Hand knob wanted for the sliding stops on a tile saw's rail: two per saw, 6,000 a year.

It screws on an M6 bolt that stands 8 mm out of a plastic stop block. The block is 20 mm wide and 30 mm long, with the bolt in its middle, and has an 11 mm boss around the bolt to take the squeeze. To one side, 19 mm from the bolt's axis, a scale begins that the user must be able to read. Nothing limits the height.

Wet, gloved fingers should manage about 1 N·m on it, which clamps with roughly 800 N. It is loosened and tightened many times a day, in spray.

A thread in plastic would wear out with daily use, so the knob is moulded in PA6-GF30 around a knurled M6 insert, 7 mm outside and 12 mm long.

It is 24 mm in diameter, which leaves 7 mm to the scale, and 32 mm high, so gloved fingers get a full hold. Twelve flutes give them grip.

A solid knob would sink and cool slowly. This one has a central tube for the insert and an outer wall of nearly 3 mm, joined by a 2.5 mm top. The tube alone stands on the block, right over its boss; the outer wall ends 3 mm higher and can't rub.

Above the insert the bore narrows to 4.8 mm and less. The mould's core pin must pass through the insert, so it has to be thinner than the thread's 5 mm bore.

CAD program (FreeCAD, mm):

```python
"""Stop knob."""

import FreeCAD as App
import Part
from FreeCAD import Vector

KNOB_INSERT = (7, 6, 12)
KNOB_D = 24
KNOB_H = 32
KNOB_SKIRT = 3


def circles(shape, radius):
    """The round edges of one radius."""
    return [
        e for e in shape.Edges
        if isinstance(e.Curve, Part.Circle) and abs(e.Curve.Radius - radius) < 1e-4
    ]


def make_stop_knob():
    r = KNOB_D / 2
    origin, axis = Vector(0, 0, 0), Vector(0, 0, 1)
    # moulded round a knurled M6 insert; the core pin is thinner than its thread's bore
    top, seat, deep = KNOB_H - 2.5, KNOB_INSERT[0] / 2, KNOB_INSERT[2]
    points = [
        (seat, 0), (5.7, 0), (6, top), (r - 3.2, top),
        (r - 2.8, KNOB_SKIRT), (r, KNOB_SKIRT), (r - 0.4, KNOB_H),
        (0, KNOB_H), (0, top), (2.2, top), (2.4, deep), (seat, deep),
    ]
    profile = Part.makePolygon([Vector(x, 0, z) for x, z in points + points[:1]])
    knob = Part.Face(profile).revolve(origin, axis, 360)
    knob = knob.makeFillet(0.8, circles(knob, 6))
    knob = knob.makeFillet(1, circles(knob, r - 3.2))
    knob = knob.makeFillet(3, circles(knob, r - 0.4))
    # the seam of the outer wall falls in a flute
    knob = knob.rotated(origin, axis, 15)

    flute = Part.makeCone(1.7, 2.1, KNOB_H, Vector(r + 1, 0, 1))
    flutes = [flute.rotated(origin, axis, 15 + 30 * i) for i in range(12)]
    return knob.cut(flutes)


result = make_stop_knob()
Part.show(result)
```
